- The pot closes the magnetic circuit round a balance's moving coil. The coil needs a mean field of about 0.35 T.
- Heights are from the pot's underside.
- Samarium-cobalt magnet: 18 mm across, from 6 to 14 mm high. Over it fits a pole plate 20 mm across, from 13.4 to 18 mm.
- Coil: 25 mm outside, 21 mm inside, from 12 mm up, wound 6.5 mm high. It moves 0.3 mm each way and must never touch.
- Support: a flat face at 0. A shoulder screw comes up through it, in line with the coil, with 1 mm of 4 mm shoulder and then 4 mm of M3 thread.
- The magnet weakens by 0.04% per kelvin, so a thermistor, 2 mm across and 10 mm long, must follow its temperature. Its leads leave sideways.
- The cell's window is 58 mm long and 24 mm high, coil included.
- Make 3,000 a year, for rooms at 10 to 30 °C.

The flux has to return through iron, and the gap has to be even all round. A pot turned from free-cutting steel gives both; nickel plating keeps rust off.

The 26 mm bore leaves 0.5 mm round the coil. With an outside of 30 mm the wall is 2 mm thick. The coil's flux, 0.35 T over π x 23 x 6.5 = 470 mm², passes through 176 mm² of wall at about 0.9 T. Even with leakage added, that stays below the steel's saturation.

The floor is 6 mm thick under the magnet, because it also holds the screw and the thermistor. The screw's thread ends at 5 mm, short of the magnet. The thermistor's radial hole, 2.1 mm across at a height of 2.8 mm, runs in under the magnet's edge and leaves about 2 mm of steel above it.

A recess 0.6 mm deep and 18.1 mm across centres the magnet within 0.05 mm. Below, a 4.02 mm pilot fits the screw's shoulder and puts the pot on the coil's axis.

The part in CadQuery (millimetres):

```python
"""Magnet pot."""

import cadquery as cq

FITTED = 4
FIT = 0.02
POT_D = 30
POT_BORE = 26
POT_FLOOR = 6
MAGNET_D = 18
MAGNET_H = 8
POLE_H = 4
POT_H = POT_FLOOR + MAGNET_H + POLE_H
MAGNET_SEAT, PILOT_H, PROBE_D, PROBE_L, PROBE_Z = 0.6, 1.5, 2, 10, 2.8

pot = (
    cq.Workplane("XY")
    .circle(POT_D / 2)
    .circle(3 / 2)
    .extrude(POT_H)
    .faces(">Z").workplane(origin=(0, 0, POT_H))
    .hole(POT_BORE, POT_H - POT_FLOOR - MAGNET_SEAT)
    .faces(">Z").workplane(origin=(0, 0, POT_H))
    .hole(MAGNET_D + 0.1, POT_H - POT_FLOOR)
    .faces("<Z").workplane(origin=(0, 0, 0))
    .hole(FITTED + FIT, PILOT_H)
)

# the thermistor lies under the magnet
probe = (
    cq.Workplane("YZ", origin=(POT_D / 2 - PROBE_L, 0, PROBE_Z))
    .circle((PROBE_D + 0.1) / 2)
    .extrude(POT_D)
)

result = pot.cut(probe)
```
